Design the removable cover of a control module that hangs inside the right wall of a nitrogen dry cabinet, in dry gas. It closes the top, underside and inner side of a carrier that has its own end walls at 7 and 157 mm behind the cabinet's front face, is 38.4 mm high about its centreline and reaches 35.9 mm in from its wall face; the cabinet's front frame ends at 6 mm and its ceiling is 22 mm above the centreline. The carrier has M3 threads in its underside at 48 and 116 mm back, 8.5 in; a nozzle with a 14 mm hexagon reaches 42.5 in at 146 back and 7 up; and a sensor finger, 13 to 14.6 back and 2 to 7 in, already hangs below its circuit board, whose heat and sounder's tone must get out near the front, on 300 modules a year.

Since the carrier closes both ends, the cover needs only three sides: a U of 1 mm 304 sheet, laser-cut and folded twice. It needs no special tool at 300 a year.

It is 150 mm long, 41 high and 37.5 deep. Inside, that leaves 0.6 mm over the carrier's height and 0.6 beyond its end walls, so it slides on sideways. The lower leg lies against the carrier's underside, where two 3.4 mm holes take the screws. Play in height is all on top, leaving 1.2 mm under the ceiling.

The finger is in place first, so it gets a notch from the edge, 4 mm wide and 8.2 deep, 1.2 mm clear of it. The hexagon, 16.2 mm across corners, passes an 18 mm hole.

Four slots of 22 x 2.5 mm in the underside and four in the inner side sit just behind the board. Gas enters below and leaves higher up, and the sounder is heard.

The model, in CadQuery:

```python
"""Cover.

x runs back from the cabinet's front face, y up from the carrier's centreline,
z out towards the wall from the carrier's wall face: the inner side is at the bottom.
"""

import cadquery as cq

M3_CLEAR = 3.4
BOX_FRONT = 7
BOX_L = 150
BOX_H = 41
BOX_W = 37.5
SHEET = 1
BOX_MID = BOX_FRONT + BOX_L / 2
COVER_PLAY = 0.6
CHASSIS_H = BOX_H - 2 * SHEET - COVER_PLAY
COVER_SCREW_PITCH = 68
COVER_SCREW_IN = 8.5
INLET = (146, 7)
DISPLAY_T = 6
DISPLAY_IN = 18.5
BOARD_W = 33
BOARD_T = 1.6
PROBE_W = 5
PROBE_ROOM = 1.2
VENT_X, VENT_L, VENT_W, VENT_PITCH, VENT_COUNT, JET_HOLE = 29, 22, 2.5, 6, 4, 18


def block(width, depth, r):
    """A bar along x, its top on z = 0, its two lower edges rounded."""
    return (
        cq.Workplane("XY", origin=(BOX_FRONT, COVER_PLAY / 2, -depth))
        .box(BOX_L, width, depth, centered=(False, True, False))
        .edges("|X and <Z")
        .fillet(r)
    )


def channel(width, depth, t):
    """A folded U: its back at the bottom, its legs up to z = 0, inside radius t."""
    return block(width, depth, 2 * t).cut(block(width - 2 * t, depth - t, t))


BACK = cq.Workplane("XY", origin=(0, 0, -BOX_W))
UNDERSIDE = cq.Workplane("XZ", origin=(0, -CHASSIS_H / 2, 0))


def vents(plane, y):  # for the board's heat and the sounder
    return (
        plane.center(VENT_X, y)
        .rarray(VENT_PITCH, 1, VENT_COUNT, 1)
        .slot2D(VENT_L, VENT_W, 90)
        .extrude(SHEET)
    )


def probe_notch():  # in the underside's edge next to the wall
    return (
        UNDERSIDE.center(BOX_FRONT + DISPLAY_T + BOARD_T / 2, 0)
        .rect(BOARD_T + 2 * PROBE_ROOM, 2 * (DISPLAY_IN - BOARD_W / 2 + PROBE_W + PROBE_ROOM))
        .extrude(SHEET)
        .edges("|Y")
        .fillet(1)
    )


inlet = BACK.pushPoints([INLET]).circle(JET_HOLE / 2).extrude(SHEET)
screws = (
    UNDERSIDE.center(BOX_MID, -COVER_SCREW_IN)
    .rarray(COVER_SCREW_PITCH, 1, 2, 1)
    .circle(M3_CLEAR / 2)
    .extrude(SHEET)
)

result = (
    channel(BOX_H, BOX_W, SHEET)
    .cut(vents(BACK, 0))
    .cut(inlet)
    .cut(vents(UNDERSIDE, -BOX_W / 2))
    .cut(probe_notch())
    .cut(screws)
)
```
